Users swap the centrifuge's two rotors by hand, without tools and with 30 N or less. Each rotor has one of these bushes in its centre, which must hold it on the drive hub, turn it and let it settle about its own centre of mass.

Heights are from the top of the hub's collar.

- **Hub:** the steel pin is 3.2 mm across and 12 mm high, with a chamfered tip. A groove at height 8 is 2.4 mm across at its floor, 1.1 mm wide there and 2.5 mm at its mouth. The collar is 13 mm across.
- **Rotor:** its seat tapers from 8.4 mm at height 0 to 8.12 mm at 13, where a shoulder leaves a 6.2 mm opening. The rotor's boss ends 0.3 mm above the collar and must not touch it.

The motor gives up to 34 N mm at start, and runs at 5,000 rpm. Conditions are 4 to 45 °C, water and 70% ethanol. That makes 60,000 a year.

Grip, click and flexibility can all come from one rubber sleeve, so I use nitrile of about 50 Shore A and bond it into the rotor.

- **Grip:** the bore is 2.95 mm, 0.25 mm tight on the pin, from height 1 to 7. I estimate that it carries 31 N mm, just under the motor's 34, so it may slip for a moment at start, which is to be tested.
- **Click:** a bead 2.1 mm across drops into the 2.4 mm groove and keeps the rotor from creeping up.
- **Relief:** above the bead the bore opens to 3.5 mm. It clears the pin there and adds nothing to the pull.
- **Mouth:** it flares to 4.15 mm, which guides the pin in.
- **Outside:** it follows the seat's taper with 0.05 mm a side for adhesive, up to the shoulder. A 30 N pull puts 30 / (π × 8.1 × 13) = 0.09 MPa on the bond.

The lower end reaches height 0, so the rotor rests on rubber alone. The bush is pressed, with two core pins that meet at the bead; the rubber lets them out.

The part in FreeCAD (millimetres):

```python
"""Rotor bush. 50 Shore A, bonded into its rotor, and drawn free: its grip on the hub's pin carries 31 N mm."""

import math

import FreeCAD as App
import Part
from FreeCAD import Vector

SPIGOT_D = 3.2
GROOVE_Z = 8
BUSH_D = 8.4
BUSH_L = 13
BUSH_GRIP = 0.25
BEAD_D = 2.1


def outline(*corners):
    """A polygon; a third number rounds that corner."""
    points = [Vector(c[0], 0, c[1]) for c in corners]
    bends = []
    for i, corner in enumerate(corners):
        point = points[i]
        if len(corner) == 2:
            bends.append((point,))
            continue
        radius = corner[2]
        back = (points[i - 1] - point).normalize()
        ahead = (points[(i + 1) % len(points)] - point).normalize()
        half = back.getAngle(ahead) / 2
        setback = radius / math.tan(half)
        middle = point + (back + ahead).normalize() * (radius / math.sin(half) - radius)
        bends.append((point + back * setback, middle, point + ahead * setback))
    edges = []
    for i, bend in enumerate(bends):
        edges.append(Part.LineSegment(bends[i - 1][-1], bend[0]).toShape())
        if len(bend) == 3:
            edges.append(Part.Arc(*bend).toShape())
    return Part.Face(Part.Wire(edges))


def spun(*corners):
    """An outline of (radius, height), revolved about Z."""
    return outline(*corners).revolve(Vector(0, 0, 0), Vector(0, 0, 1), 360)


bore, bead, relief = (SPIGOT_D - BUSH_GRIP) / 2, BEAD_D / 2, SPIGOT_D / 2 + 0.15
result = spun(
    (bore + 0.6, 0),
    (BUSH_D / 2 - 0.05, 0),
    (BUSH_D / 2 - 0.19, BUSH_L, 0.3),
    (relief, BUSH_L),
    (relief, GROOVE_Z + 1.4),
    (bead, GROOVE_Z + 0.5, 0.4),
    (bead, GROOVE_Z - 0.3, 0.4),
    (bore, GROOVE_Z - 0.9),
    (bore, 1),
)
Part.show(result)
```
